Design the centre piece of a fan guard, 50 a year. The guard keeps hands out of an orchard sprayer's fan intake.

Eight radial wires of stainless 304, 6.35 mm square and 45° apart, stop 12 mm short of the fan's axis. Nothing joins them there yet. Your piece lies on their outer side and must hold them in one plane. The innermost hoop of the guard, on the same side, is 6.35 mm wire at 80 mm mean radius. A mesh behind the wires covers the remaining openings, but air should still pass.

Someone may lean a hand on the middle; take 250 N. Wet chemical spray and vibration are normal.

Eight loose wire ends need one common plate. A plain disc, 72 mm across, laser cut from 3.04 mm stainless 304, covers the last 24 mm of each wire. That gives room for a resistance weld on every one, and a 250 N push is shared at about 31 N a wire.

A larger disc would only block air. At 36 mm radius the edge stays about 41 mm from the innermost hoop, and the mesh guards that gap.

The disc has no holes: nothing is screwed to it, and it closes the spot where the wires converge. The flat sides of the square wires lie fully against it. Stainless welds to the wires without filler and is passivated with the whole guard.

CAD program (CadQuery, mm):

```python
"""Guard hub."""

import cadquery as cq

SHEET = 3.04
GUARD_HUB = 36

result = cq.Workplane("XY").circle(GUARD_HUB).extrude(SHEET)
```
